Two square beams, 60 mm wide, spread from a common apex at 28° to each side of a middle line, and carry a drone's rotors. This part ties them on top so that the V can't spread or close. Each beam offers two M6 threads 612 mm from the apex, 17 mm to each side of the beam's axis. A rotor 1,662 mm from the apex can push sideways with 31 N, while its motor's torque turns the beam the same way with 36 N m. With the roots taken as pivots 143 mm out, that puts about 200 N of pull or push between the beams. A hand-turned collar, 74 mm in diameter at its near end, 78 mm in diameter from 11 mm beyond that end, and on the beam's axis, begins 660 mm from the apex and must turn freely. It works outdoors; 160 are needed a year.

A pull of 200 N is nothing for a metal strip, so buckling under the same push sets the thickness. The free length between the inner screws is 545 mm. A strip 55 mm wide and 3 mm thick, taken as pinned at its ends, buckles at about 295 N, 1.5 times the load. At 2 mm it would be 87 N, below the load.

I laser-cut it from 7075 sheet. It stays flat, because both beams' tops lie in one plane. The four 6.6 mm holes stand 272 and 302 mm from the V's middle line, in skewed pairs that follow the beams.

The ends are cut at the beams' own angle, flush with their outer sides, so that nothing sticks out to catch a sleeve or a cable. The outer edge is 672 mm long before its corners are rounded to 8 mm. At 55 mm width that edge passes the collar with about 6 mm to spare.

The model, in build123d:

```python
"""Brace."""

from functools import cache
from math import cos, radians, sin, tan
from build123d import *

END_HEADING, SIDE_HEADING = 21, 77  # the two arms of a V, from the drone's x axis, not this part's
CLEAR = {3: 3.4, 4: 4.5, 5: 5.5, 6: 6.6, 8: 8.5, 10: 10.5, 12: 13}   # clearance holes
BEAM = 60
BRACE_AT, BRACE_W, BRACE_T, BRACE_SCREW_Y = 612, 55, 3, 17
HALF_V = (SIDE_HEADING - END_HEADING) / 2


def holes(spots, d):
    """Holes through the whole piece, along z."""
    with Locations(*spots):
        Hole(d / 2)


BRACE_OUT = BRACE_AT * cos(radians(HALF_V))  # from the apex, along the middle of the V
BRACE_SPOTS = [(-t * BRACE_SCREW_Y * sin(radians(HALF_V)), s * (BRACE_AT * sin(radians(HALF_V)) + t * BRACE_SCREW_Y * cos(radians(HALF_V))))
               for s in (1, -1) for t in (1, -1)]


@cache
def make_brace():
    """Its ends are flush with the outer sides of the two beams. x runs outward along the V's middle line,
    from a point BRACE_OUT from the apex; z = 0 is the underside, which lies on the beams."""
    half = [(x, (BRACE_OUT + x) * tan(radians(HALF_V)) + BEAM / 2 / cos(radians(HALF_V))) for x in (BRACE_W / 2, -BRACE_W / 2)]
    with BuildPart() as part:
        with BuildSketch() as outline:
            Polygon(*half, *[(x, -y) for x, y in reversed(half)], align=None)
            fillet(outline.vertices(), 8)
        extrude(amount=BRACE_T)
        holes(BRACE_SPOTS, CLEAR[6])
    return part.part


result = make_brace()
```
